Design the hub that carries three bristle tufts under a robot vacuum and flings edge dirt towards its roller. The spindle comes down from the belly and has a shoulder 9.2 mm above the floor. Below that it ends in a 4.4 mm square, its corners rounded by 0.8 mm, 2.8 mm long, with a pilot hole for a 2.2 mm screw driven from below. A felt ring of 13 mm diameter bears on the hub's top. The tufts are 3.5 mm wide, reach 83 mm from the axis and stand 120° apart. A downward-looking sensor's beam begins 18.5 mm from the axis and must stay clear of the hub; only the bristles may sweep through it. Speed is 180 rpm, with 0.12 N m in a jam, among hair and damp. We build 100,000 robots a year, with one hub each.

Everything that shapes this hub can be formed along its axis, so it is a simple ABS moulding without slides.

Three arms 6.8 mm wide support the tufts as far out as the sensor allows. They reach about 18.2 mm, just inside the 18.5 mm limit. Each tuft is bonded into a groove 3.6 mm wide and 2.6 mm deep that opens upward, so the arm's floor carries it from below.

A square socket of 4.55 mm takes the torque, and the screw only holds the hub up. The screw's head sits in a recess 2 mm deep, with 1.6 mm of plastic between it and the socket. The hub ends 2.8 mm above the floor. Its lower part narrows to a 9 mm boss, so only a small area comes close to carpet.

The part in CadQuery (millimetres):

```python
"""Brush hub."""

import cadquery as cq

DRAFT = 0.6
SMALL = dict(d=2.2, head=4.0, high=1.8, pilot=1.75, clear=2.5, boss=4.6)  # ISO 7049 ST2.2
BRUSH_TURN = 175.0
SIDE_TURN = -20.0

HUB_Z, HUB_SQUARE, HUB_R, TUFT_R = (2.8, 9.2), 4.4, 18.0, 4.5

low, high = HUB_Z

arm = (
    cq.Workplane("XY", origin=(HUB_R / 2, 0, high))
    .sketch()
    .rect(HUB_R, 6.8)
    .vertices()
    .fillet(1)
    .finalize()
    .extrude(-4.2, taper=DRAFT)
)
slot = cq.Workplane("XY", origin=(TUFT_R - 0.1, 0, high - 2.6)).box(
    HUB_R + 1 - (TUFT_R - 0.1), 3.6, 2.6, centered=(False, True, False)
)
square = (
    cq.Workplane("XY", origin=(0, 0, high - 2.8))
    .rect(HUB_SQUARE + 0.15, HUB_SQUARE + 0.15)
    .extrude(2.8)
    .edges("|Z")
    .fillet(0.8)
    .rotate((0, 0, 0), (0, 0, 1), SIDE_TURN - BRUSH_TURN)
)
socket = cq.Workplane("XY", origin=(0, 0, low)).circle(4.8 / 2).extrude(2, taper=DRAFT)
bore = cq.Workplane("XY", origin=(0, 0, low)).circle(SMALL["clear"] / 2).extrude(high - low)

hub = cq.Workplane("XY", origin=(0, 0, high)).circle(20 / 2).extrude(-4.2, taper=DRAFT)
for a in (0, 120, 240):
    hub = hub.union(arm.rotate((0, 0, 0), (0, 0, 1), a))
hub = hub.union(
    cq.Workplane("XY", origin=(0, 0, high - 4.2))
    .circle(9 / 2)
    .extrude(low - (high - 4.2), taper=DRAFT)
)
for a in (0, 120, 240):
    hub = hub.cut(slot.rotate((0, 0, 0), (0, 0, 1), a))

result = hub.cut(square).cut(socket).cut(bore)
```
